The body of a fence stop slides on a T-slot track and carries a flip-up arm, a clamp lever and a reading cursor. Sizes count from the track's top, the slot's centre line and the body's arm end.

- Slot: 19.05 mm wide. A slider in it hangs on the lever's stud and has 0.2 mm of side play.
- Arm pivot: 9 mm up, on the centre line, parallel to the track. A sleeve 18.2 mm long, with a 14 mm foot, must stand 14.1 mm out of the end. An M6 x 35 screw clamps it with 6.7 kN, its head 15.7 mm out. Moment from the arm: 12.3 N·m.
- Lever: M6 stud, 35 mm long, on a 12 x 1.6 mm washer; it must reach 8 mm below the track. The handle sweeps 47.1 mm and must miss the arm.
- Cursor: two M6 thumb screws, 22.5 mm apart, clamp an 18 mm stack of plates, 16 mm wide, 0.5 mm over the track, 24.3 mm behind the centre line. Travel 20 mm.
- Skew under 0.3 degrees. 1,500 a year; light; dusty workshop.

Light weight and 1,500 a year point to 6061-T6, milled from sawn bar and black anodised. The block is 60 x 32 mm, with an 8 mm ledge behind it at 18.5 mm, right on top of the plates. A slot with 42 mm between end centres gives two screws 22.5 mm apart their 20 mm of travel.

The sleeve's seat is 14.5 mm wide and 4.1 mm deep, which leaves 14.1 mm of sleeve outside. Behind it run 11.9 mm of M6 thread, open into a pocket where the screw's tip ends.

The lever stands 48.5 mm from the arm end, so its handle stops 1.4 mm inside that end. Its washer is sunk 1.5 mm; without that, the stud would end 1.1 mm short of the depth asked for.

A tongue 18.95 mm wide under the arm end and a close 6.1 mm stud hole hold the skew to a quarter of a degree. The tongue's round corners lead it into the slot. Two tapped holes in the sole are spare.

CAD program (CadQuery, mm):

```python
"""Body."""

from math import radians, tan
import cadquery as cq

THREAD, PITCH = 6, 1  # M6 throughout
CORE, CLEAR_D, MOUTH_D = THREAD - PITCH, 6.6, 7  # mouths that are only deburred are drawn sharp
DRILL_POINT = 140
DRILL_PAST = 4 * PITCH
CORNER_R, EDGE = 2.5, 0.7
TONGUE_L, TONGUE_W, TONGUE_H, TONGUE_R = 16, 18.95, 2, 2
PLATE_W, PLATE_GAP = 16, 0.3
SPACER_T = 8
CURSOR_T = 10
RULE_GAP = 0.5  # the cursor plate clears a stick-on rule
BODY_L, BLOCK_W, LEDGE_T = 60, 32, 8
LEDGE_W, LEDGE_Z = PLATE_W + PLATE_GAP, RULE_GAP + CURSOR_T + SPACER_T
BODY_H = LEDGE_Z + LEDGE_T
SLOT_Y = -BLOCK_W / 2 - PLATE_GAP - PLATE_W / 2
SLOT_CENTRES = 42  # the slot is centred in the ledge
POCKET_L, POCKET_W = 9.5, 16
POCKET_DEPTH = 13  # the pivot's thread runs through into the pocket, where its screw ends
CLAMP_X = 48.5
CLAMP_D = 6.1  # close on the stud, so that slider and tongue keep the body square
CLAMP_SEAT_D, CLAMP_SEAT = 12.5, 1.5  # sinks the lever's washer, so that the stud fills the slider's thread
SPARE_X, SPARE_PITCH = 35, 16
SPARE_HOLES = [(SPARE_X, -SPARE_PITCH / 2), (SPARE_X, SPARE_PITCH / 2)]
SPARE_THREAD = 9  # the two empty holes in the sole are blind and tapped
PIVOT_Z = 9
SOLE_RUNOUT_Y, LEDGE_RUNOUT_Y, RUNOUT_R = 13, -18, 2  # the chamfers run out short of tongue and block
ARM_T = 14
ARM_GAP = 0.1  # to the body, which backs the arm before the wave washer is flat
FOOT_D = 14
FOOT_T = 2.5
THRUST_T = 1
WAVE_FITTED = 0.7
SLEEVE_L = FOOT_T + WAVE_FITTED + THRUST_T + ARM_T
SEAT_D, SEAT_DEPTH = FOOT_D + 0.5, SLEEVE_L - ARM_T - ARM_GAP  # in the body's end


def plate(length, width, thickness):
    """A plate on z = 0 with round corners and chamfered edges."""
    return (
        cq.Workplane("XY")
        .box(length, width, thickness, centered=(True, True, False))
        .edges("|Z").fillet(CORNER_R)
        .faces("|Z").edges().chamfer(EDGE)
    )


def blind_thread(thread_depth):
    """The room of a countersunk, drilled and tapped hole, up from z = 0."""
    drill_depth, point = thread_depth + DRILL_PAST, CORE / 2 / tan(radians(DRILL_POINT / 2))
    return (
        cq.Workplane("XZ")
        .polyline([(0, 0), (MOUTH_D / 2, 0), (THREAD / 2, (MOUTH_D - THREAD) / 2), (THREAD / 2, thread_depth),
                   (CORE / 2, thread_depth), (CORE / 2, drill_depth), (0, drill_depth + point)])
        .close()
        .revolve(360, (0, 0), (0, 1))
    )


block = plate(BODY_L, BLOCK_W, LEDGE_Z + LEDGE_T / 2)
top = plate(BODY_L, BLOCK_W + LEDGE_W, LEDGE_T)
spare_hole = blind_thread(SPARE_THREAD)
body = block.translate((BODY_L / 2, 0, 0)).union(top.translate((BODY_L / 2, -LEDGE_W / 2, LEDGE_Z)))

# run-outs of the chamfers
body = body.union(
    cq.Workplane("XY").box(TONGUE_L, 2 * SOLE_RUNOUT_Y, EDGE, centered=(False, True, False))
).union(
    cq.Workplane("XY", origin=(0, LEDGE_RUNOUT_Y, LEDGE_Z)).box(BODY_L, -LEDGE_RUNOUT_Y, EDGE, centered=False)
)
runout = (
    cq.Workplane("YZ")
    .polyline([(0, 0), (RUNOUT_R + EDGE, 0), (0, RUNOUT_R + EDGE)])
    .close()
    .revolve(360, (0, 0), (0, 1))
)
for position in [(-RUNOUT_R, SOLE_RUNOUT_Y, 0), (-RUNOUT_R, -SOLE_RUNOUT_Y, 0),
                 (-RUNOUT_R, LEDGE_RUNOUT_Y, LEDGE_Z), (BODY_L + RUNOUT_R, LEDGE_RUNOUT_Y, LEDGE_Z)]:
    body = body.cut(runout.translate(position))

# guide tongue, whose round corners lead it into the track
tongue = (
    cq.Workplane("XY", origin=(0, 0, -TONGUE_H))
    .box(TONGUE_L, TONGUE_W, TONGUE_H, centered=(False, True, False))
    .edges("|Z").fillet(TONGUE_R)
)
body = body.union(tongue)

# slot for the thumb screws
slot = (
    cq.Workplane("XY", origin=(BODY_L / 2, SLOT_Y, LEDGE_Z))
    .slot2D(SLOT_CENTRES + CLEAR_D, CLEAR_D)
    .extrude(LEDGE_T)
)
body = body.cut(slot)

# pocket, and the pivot's seat and thread
pocket = (
    cq.Workplane("XY", origin=(TONGUE_L, 0, 0))
    .box(POCKET_L, POCKET_W, POCKET_DEPTH, centered=(False, True, False))
    .edges("|Z").fillet(CORNER_R)
)
body = (
    body.cut(pocket)
    .copyWorkplane(cq.Workplane("ZY", origin=(0, 0, PIVOT_Z)))
    .cboreHole(THREAD, SEAT_D, SEAT_DEPTH, TONGUE_L + POCKET_L / 2)
)

# hole for the lever's stud, and the spare threads
body = (
    body.copyWorkplane(cq.Workplane("XY", origin=(CLAMP_X, 0, BODY_H)))
    .cboreHole(CLAMP_D, CLAMP_SEAT_D, CLAMP_SEAT)
)
for x, y in SPARE_HOLES:
    body = body.cut(spare_hole.translate((x, y, 0)))

result = body
```
